A driven wheel runs on two thin ball bearings, 70 x 90 x 10 mm, whose outer rings are pressed against shoulders 16 mm apart in the rim. Design the part that stands between their inner rings, so that a push on one reaches the other when the wheel is slid onto its axle. The axle's journal is 69.96 mm; the inner rings are 76.4 mm over their shoulders, and the outer rings, which turn, begin at 76.8 mm. In use, a side force of up to 1,100 N on the tyre may pass through it. The space is closed. We need eight a year.

This is a plain ring, turned from 6061-T6 tube. Its length is 16 mm, equal to the distance between the rim's shoulders, so that pushing the wheel on does not load the balls sideways.

The bore is 70.2 mm. That leaves 0.12 mm all round on the journal, so the ring slides freely and leaves the centring to the bearings. Both ends of the bore have a 0.5 mm chamfer to find the axle.

The outside is 75 mm, which keeps the ring on the inner rings' faces and 0.9 mm away from the turning outer rings. The wall is 2.4 mm. At the chamfered ends about 436 mm² remains, so 1,100 N gives 2.5 MPa, and aluminium is ample.

CAD program (FreeCAD, mm):

```python
"""Hub spacer. Takes the push from one inner ring to the other as the wheel goes onto its axle."""

import FreeCAD as App
import Part
from FreeCAD import Vector

HUB_BEARING = (70, 90, 10)
HUB_SEATS = (-17, 9)
AXLE_COLLAR = 74
LEAD_IN = 0.5

bore, start, end = HUB_BEARING[0] + 0.2, HUB_SEATS[0] + HUB_BEARING[2], HUB_SEATS[1]
inner, outer = bore / 2, (AXLE_COLLAR + 1) / 2

section = Part.makePolygon([
    Vector(inner + LEAD_IN, 0, start),
    Vector(inner, 0, start + LEAD_IN),
    Vector(inner, 0, end - LEAD_IN),
    Vector(inner + LEAD_IN, 0, end),
    Vector(outer, 0, end),
    Vector(outer, 0, start),
    Vector(inner + LEAD_IN, 0, start),
])
spacer = Part.Face(section).revolve(Vector(0, 0, 0), Vector(0, 0, 1), 360)

result = spacer
Part.show(result)
```
